- Joins a rotor motor to the end of a drone's arm, and carries a lamp or a sprayer below.
- Datum: arm axis, under the motor; x outward, z up.
- Arm: 45 mm aluminium tube, ending at x = 36.
- Motor: 55 mm spigot, 15 mm long. Its seat is at z = 71, tilted 2° outward. Four radial M5 threads lie 8 mm below the seat, at 45° to the arm.
- Front arms: a flat lamp bracket on one side, 28 mm from the axis, with M5 holes at (±11.5, z = 0) and (0, z = −30).
- Rear arms: a sprayer with a round plug, 12 mm high, 46.3 mm across at its foot and 45.8 mm at its top, enters from below at z = −36. An M5 bolt crosses it at z = −30.
- End cover: 77 mm high inside, centred at z = 5, with vertical M3 screws at x = 45.
- Load: 250 N of lift and 12 N·m about the vertical.
- 16,000 a year, one part for all arms.

Five neighbours meet here at different angles, and 16,000 a year pays for a die, so this is an A380 casting made with four slides.

The tube passes through two end walls at x = −42 and 36, each 5 to 6 mm thick. That long grip takes the motor's side loads. The mount is bonded, and two M5 bolts at x = ±11.5 cross both mount and tube. The same bolts hold the lamp bracket.

A hollow column, 63 mm across at the top, rises to the motor. Its wall is about 4 mm round the spigot and thinner at the waist, with ribs outside. Below, the body is an open box 46.5 mm wide inside at its mouth, which clears the plug's 46.3 mm foot by 0.1 mm a side and lets one casting serve front and rear. Both taper upward. An ordinary casting tolerance, about ±0.25 mm on this width, could leave the mouth at 46.25 mm and shut the plug out. The drawing must therefore hold the mouth to between 46.5 and 46.7 mm, which a single core can do, and keep paint out of it.

Two lugs reach 16 mm past the end wall for the cover's screws. Casting cannot hold the fits, so the 45.1 mm tube bore and the 55 mm seat are bored afterwards. The 2° tilt is cut when the seat is bored.

The model, in CadQuery:

```python
"""Motor mount."""

import cadquery as cq

SIDES = (-1, 1)
CLEAR = {3: 3.4, 4: 4.5, 5: 5.5, 6: 6.6}  # ISO 273 medium
WALL, DRAFT = 2.5, 1  # the end cover's wall, and the usual draft in degrees

SOCKET_D = 45.1
MOUNT_FROM, MOUNT_TO, MOUNT_HALF, MOUNT_BOTTOM, MOUNT_WALL, COLUMN_R = -42, 36, 28, -36, 6, 31.5
MOUNT_LENGTH, MOUNT_MID = MOUNT_TO - MOUNT_FROM, (MOUNT_FROM + MOUNT_TO) / 2
SEAT_Z, MOTOR_TILT, SEAT_D, SEAT_DEPTH = 71, 2, 55, 17
RADIAL_Z = -8
WAIST_R, WAIST_TOP, COLUMN_RIB_T, COLUMN_RIB_X = 29.3, 51, 3, 15
FLANK_PANEL, FLANK_PANEL_Z, FLANK_PANEL_DEPTH = (60, 16), -15, 2
MOUNT_BOLT_XS = (-11.5, 11.5)
LOW_BOLT_Z = -30  # for the sprayer or the lamp
GUARD_Z = 5
GUARD_H = 82
GUARD_LUG = 16
GUARD_SCREW_X = 9
PLUG_R = 22.9


def oblong(width, height, radius):
    return cq.Sketch().rect(width, height).vertices().fillet(radius)


def turned(points):
    """Revolves (radius, z) points about z."""
    return cq.Workplane("XZ").polyline(points).close().revolve(360, (0, 0, 0), (0, 1, 0))


def seated(tool):
    """Moves a tool from the motor's frame to the tilted seat."""
    return tool.rotate((0, 0, 0), (0, 1, 0), MOTOR_TILT).translate((0, 0, SEAT_Z))


def mount_room():
    """The hollow under the column, open below."""
    section = (
        cq.Workplane("YZ")
        .polyline([(30, -40), (30, 8.5), (14.5, 25.5), (-14.5, 25.5), (-30, 8.5), (-30, -40)])
        .close()
        .extrude(50, both=True)
    )
    return (
        cq.Workplane("XY", origin=(MOUNT_MID, 0, MOUNT_BOTTOM))
        .placeSketch(oblong(MOUNT_LENGTH - 2 * MOUNT_WALL + 2, 2 * PLUG_R + 0.7, 4))
        .extrude(25.5 - MOUNT_BOTTOM, taper=DRAFT)
        .intersect(section)
    )


def column_bore():
    return (
        turned([(0, 12), (22, 12), (22.3, 19.5), (26.2, 24.5), (SEAT_D / 2 - 0.7, SEAT_Z + 1.6), (0, SEAT_Z + 1.6)])
        .edges(cq.selectors.NearestToPointSelector((0, 0, 24.5)))
        .fillet(2)
    )


def column_ribs():
    ribs = cq.Workplane("XY", origin=(-COLUMN_R, 0, 0)).rect(COLUMN_R, COLUMN_RIB_T).extrude(SEAT_Z)
    for s in SIDES:
        ribs = ribs.union(
            cq.Workplane("XZ", origin=(s * COLUMN_RIB_X, 0, 0))
            .rect(COLUMN_RIB_T + 1.5, 2 * SEAT_Z)
            .extrude(COLUMN_R, both=True, taper=1.5)
        )
    return ribs.intersect(
        turned([(0, 18), (MOUNT_HALF - 2, 18), (COLUMN_R - 0.2, 24), (COLUMN_R - 0.2, WAIST_TOP + 4), (0, WAIST_TOP + 4)])
    )


def motor_mount_casting():
    casting = (
        cq.Workplane("YZ", origin=(MOUNT_FROM, 0, 0))
        .polyline([(MOUNT_HALF, MOUNT_BOTTOM), (MOUNT_HALF, 16), (16, 29), (0, 30),
                   (-16, 29), (-MOUNT_HALF, 16), (-MOUNT_HALF, MOUNT_BOTTOM)])
        .close()
        .extrude(MOUNT_LENGTH)
        .edges("|X").filter(lambda e: abs(e.Center().z - 16) < 0.1).fillet(6)
        .edges("|X").filter(lambda e: abs(e.Center().z - 29) < 0.1).fillet(8)
    )
    casting = casting.intersect(
        cq.Workplane("XY", origin=(MOUNT_MID, 0, 0))
        .box(MOUNT_LENGTH, 2 * MOUNT_HALF + 4, 100)
        .edges("|Z").fillet(6)
    )
    casting = casting.union(
        turned([(0, 17), (MOUNT_HALF - 2, 17), (WAIST_R, 21), (WAIST_R, WAIST_TOP),
                (COLUMN_R, WAIST_TOP + 3), (COLUMN_R, SEAT_Z + 1.6), (0, SEAT_Z + 1.6)])
    ).union(column_ribs())

    panel = (
        cq.Workplane("XZ", origin=(MOUNT_MID, MOUNT_HALF, FLANK_PANEL_Z))
        .placeSketch(oblong(*FLANK_PANEL, 3))
        .extrude(FLANK_PANEL_DEPTH, taper=15)
    )
    casting = casting.cut(panel).cut(panel.mirror("XZ"))

    for s in SIDES:
        casting = casting.union(
            cq.Workplane("YZ", origin=(MOUNT_TO - 9, 0, GUARD_Z + s * (GUARD_H / 2 - WALL - 3.25)))
            .placeSketch(oblong(14, 6.6, 1.5))
            .extrude(GUARD_LUG + 9, taper=DRAFT)
        )
    return casting.cut(mount_room()).cut(column_bore())


r = SEAT_D / 2
socket = (
    cq.Workplane("XZ")
    .polyline([(MOUNT_FROM, 0), (MOUNT_FROM, SOCKET_D / 2 + 0.5), (MOUNT_FROM + 0.5, SOCKET_D / 2),
               (MOUNT_TO + 2, SOCKET_D / 2), (MOUNT_TO + 2, 0)])
    .close()
    .revolve(360, (0, 0, 0), (1, 0, 0))
)
seat = seated(turned([(0, -SEAT_DEPTH), (r, -SEAT_DEPTH), (r, -0.5), (r + 0.5, 0), (40, 0), (40, 5), (0, 5)]))
mount = motor_mount_casting().cut(socket).cut(seat)

# Bolts across the mount
mount = mount.cut(
    cq.Workplane("XZ")
    .pushPoints([(x, 0) for x in MOUNT_BOLT_XS] + [(0, LOW_BOLT_Z)])
    .circle(5.2 / 2)
    .extrude(MOUNT_HALF + 3, both=True)
)

# Radial screws, square to the tilted motor
for angle in (45, 135):
    screws = (
        cq.Workplane("XZ", origin=(0, 0, RADIAL_Z))
        .circle(CLEAR[5] / 2)
        .extrude(COLUMN_R + 3, both=True)
        .rotate((0, 0, 0), (0, 0, 1), angle)
    )
    mount = mount.cut(seated(screws))

# M3 guard screws, through both lugs
mount = mount.cut(
    cq.Workplane("XY", origin=(MOUNT_TO + GUARD_SCREW_X, 0, GUARD_Z))
    .circle(3 / 2)
    .extrude(GUARD_H / 2, both=True)
)

result = mount
```
